A floor robot's left wheel hangs on a swinging gear case; this part closes its outer side. Datum: the swing axis and the motor's mounting face. The axle is 56 mm behind.

- The case rim is 13 mm outboard, with radius 17 round the swing axis and 21 round the axle. Screw bosses lie 19 mm behind, 16.5 up and down, and 78 behind.
- Support 2 mm gear pins 15 and 33.6 mm behind, ending 14.2 outboard, and the axle's turning 5 mm stub (35 N). Gears end 12.5 outboard.
- Swing in an 8.3 mm bore through a wall 16.2 to 18 mm outboard.
- Take a spring's 14 N rearward pull, 31 mm above the axis.
- Stop the swing on the wheel well's roof, 21 to 23 mm above the axis: at rest with the edge round the axle, at full drop with the spring's lever against the end of the roof's slot.
- Press a switch lever 21.1 mm ahead, 6.3 to 9.5 above; release it after about 22° of the 27° drop.
- Hair and dust; 50,000 yearly.

Two joints turn in or on this cover, so I mould it in acetal and let it be its own bearing. The axle's stub runs in a 5.2 mm hole. An 8 mm pivot, cored to 4.6 mm, turns in the wall.

The plate is 2.2 mm thick and ends 1 mm short of the wall, so its three screws are countersunk. A raised ring round the pivot keeps the rest of the plate from rubbing. Blind 2.2 mm holes hold the gear pins, and small pads round them leave the gears 0.15 mm of play.

The spring's horn is 8 mm wide. It leaves the plate 14 mm below the eye, so bending is 14 × 14/(2.2 × 8²/6) = 8 MPa, low enough for a load that never goes away, but only with rounded corners at the horn's foot. Sharp ones can treble the stress there; a 2 mm radius holds it to about 1.5 × 8 = 12 MPa, and ends 1.5 mm below the well's roof. The sums leave out the knock at full drop, when the horn meets the roof 11 mm out from the plate; repeated sharp lifts of the robot must show that it stands that.

A cam of 22 mm radius spans 25° and holds the switch until the wheel has dropped about 21 mm.

The part in build123d (millimetres):

```python
"""Left arm cover. From the swing axis and the motor's face, x points ahead, y down and z outboard."""

import math
from build123d import *

DRAFT = 0.6
SMALL_CLEAR = 2.4
PINION = 12
WHEEL_STAGES = [(0.5, 48), (0.6, 50), (0.8, 44)]  # module and wheel teeth; each pinion has 12
FIRST_PIN = WHEEL_STAGES[0][0] * (PINION + WHEEL_STAGES[0][1]) / 2
SECOND_PIN = FIRST_PIN + WHEEL_STAGES[1][0] * (PINION + WHEEL_STAGES[1][1]) / 2
ARM = SECOND_PIN + WHEEL_STAGES[2][0] * (PINION + WHEEL_STAGES[2][1]) / 2
CASE_RIM = 13
CASE_TOP = 15.2
HIGH_GEAR = (8.5, 12.5)
R_ARM_PIVOT = 17
R_ARM_AXLE = 21
D_STUB = 8
ARM_SCREWS = [(-19, 16.5), (-19, -16.5), (-ARM - 22, 0)]
HORN, HORN_W, HORN_EYE, HORN_EYE_SET = 31, 8, 2.5, 0.5
R_CAM = 22
CUT = Mode.SUBTRACT


def outline(points, r=0):
    """A closed sketch through the points, its corners rounded by r."""
    area = sum(a[0] * b[1] - b[0] * a[1] for a, b in zip(points, [*points[1:], points[0]]))
    face = Face(Wire.make_polygon([(*p, 0) for p in (points if area > 0 else points[::-1])]))
    return face.fillet_2d(r, face.vertices()) if r else face


def disc(at, d):
    return Face(Wire.make_circle(d / 2, Plane((*at, 0))))


def discs(places, d):
    return [disc(at, d) for at in places]


def hull(a, ra, b, rb):
    """Two circles and their tangents."""
    a, b = Vector(*a), Vector(*b)
    way = (b - a).normalized()
    lean = (ra - rb) / (b - a).length
    up, down = (way * lean + Vector(-way.Y, way.X) * s * math.sqrt(1 - lean**2) for s in (1, -1))
    return Face(Wire([Edge.make_line(a + down * ra, b + down * rb), Edge.make_three_point_arc(b + down * rb, b + way * rb, b + up * rb),
                      Edge.make_line(b + up * rb, a + up * ra), Edge.make_three_point_arc(a + up * ra, a - way * ra, a + down * ra)]))


def slot(a, b, w):
    return hull(a, w / 2, b, w / 2)


def polar(r, angle, about=(0, 0)):
    return about[0] + r * math.cos(math.radians(angle)), about[1] + r * math.sin(math.radians(angle))


def slab(sketch, z0, z1, draft=DRAFT, on=Plane.XY):
    """The sketch at z0, carried to z1; its walls lean in by the draft on the way."""
    sketch = sketch.faces()[0]
    if not draft:
        return on.location * Pos(0, 0, z0) * Solid.extrude(sketch, (0, 0, z1 - z0))
    flip = Rot(180 if z1 < z0 else 0, 0, 0)
    face = (Face.make_rect(900, 900) & (flip * sketch)).faces()[0]  # on a plane that looks up
    solid = Solid.extrude_taper(face, (0, 0, abs(z1 - z0)), draft)
    assert solid.center().Z > 0 and solid.volume > 0
    return on.location * Pos(0, 0, z0) * flip * solid


def pad(sketches, z0, z1, draft=DRAFT, on=Plane.XY, mode=Mode.ADD):
    """Extrudes sketches from z0 to z1 with draft."""
    sketches = sketches if isinstance(sketches, list) else [sketches]
    add([slab(s, z0, z1, draft, on) for s in sketches], mode=mode)


def pocket(sketches, z0, z1, draft=DRAFT, on=Plane.XY):
    """Cuts sketches from their mouth at z0 to z1 with draft."""
    pad(sketches, z0, z1, draft, on, CUT)


def holes(places, d, z0, z1, on=Plane.XY):
    pocket(discs(places, d), z0, z1, 0, on)


def spun(profile, at=(0, 0)):
    """A profile of (r, z) points, or its sketch, revolved about an upright axis."""
    sketch = outline(profile) if isinstance(profile, list) else profile
    return Pos(*at) * Rot(0, 0, 90) * Solid.revolve(Plane.XZ * sketch, 360, Axis.Z)


def countersinks(places, z, way, d, head, depth):
    """Holes for countersunk screws whose heads lie flush with z; they run toward way."""
    add([spun([(0, z), (head / 2, z), (d / 2, z + way * (head - d) / 2), (d / 2, z + way * depth), (0, z + way * depth)], at) for at in places], mode=CUT)


O = (0, 0)
WHEEL_PINS = [(-FIRST_PIN, 0), (-SECOND_PIN, 0)]


def gear_cover(plan, screws, pins, output):
    """The cover of a gear case: a plate with seats for the pins and a bearing for the output's stub."""
    pad(plan.fuse(*discs(screws, 5.6)).clean(), CASE_RIM, CASE_TOP, 0)
    pad(discs(pins, 5), CASE_RIM, HIGH_GEAR[1] + 0.15, 0)
    holes(pins, 2.2, HIGH_GEAR[1], 14.3)
    holes([output], 5.2, CASE_RIM, CASE_TOP)
    countersinks(screws, CASE_TOP, -1, SMALL_CLEAR, 4.1, CASE_TOP - CASE_RIM)


def arm_plan(inset=0.0):
    return hull(O, R_ARM_PIVOT - inset, (-ARM, 0), R_ARM_AXLE - inset)


hand = -1

foot, start, crest, end, top = (polar(r, hand * a) for r, a in ((R_ARM_PIVOT - 1, -37), (R_CAM, -1), (R_CAM, 12), (R_CAM, 24), (R_ARM_PIVOT - 1, 55)))
with BuildPart() as part:
    gear_cover(arm_plan(), ARM_SCREWS, WHEEL_PINS, (-ARM, 0))
    pad(slot((0, hand * 10), (0, hand * HORN), HORN_W), CASE_RIM, CASE_TOP, 0)
    corners = part.edges().filter_by(Axis.Z).sort_by_distance((0, hand * R_ARM_PIVOT, CASE_RIM))[:2]
    fillet(corners, 2)  # at the horn's foot, which the spring always bends
    holes([(-HORN_EYE_SET, hand * HORN)], HORN_EYE, CASE_RIM, CASE_TOP)
    with BuildSketch(Plane.XY.offset(CASE_RIM)):
        with BuildLine():
            Polyline(end, top, foot, start)
            ThreePointArc(start, crest, end)
        make_face()
    extrude(amount=CASE_TOP - CASE_RIM, dir=(0, 0, 1))
    pad(disc(O, 12), CASE_TOP, CASE_TOP + 0.5, 0)
    pad(disc(O, D_STUB), CASE_TOP, CASE_TOP + 4.5)
    pocket(disc(O, 4.6), CASE_RIM, CASE_TOP + 2.8)

result = part.part
```
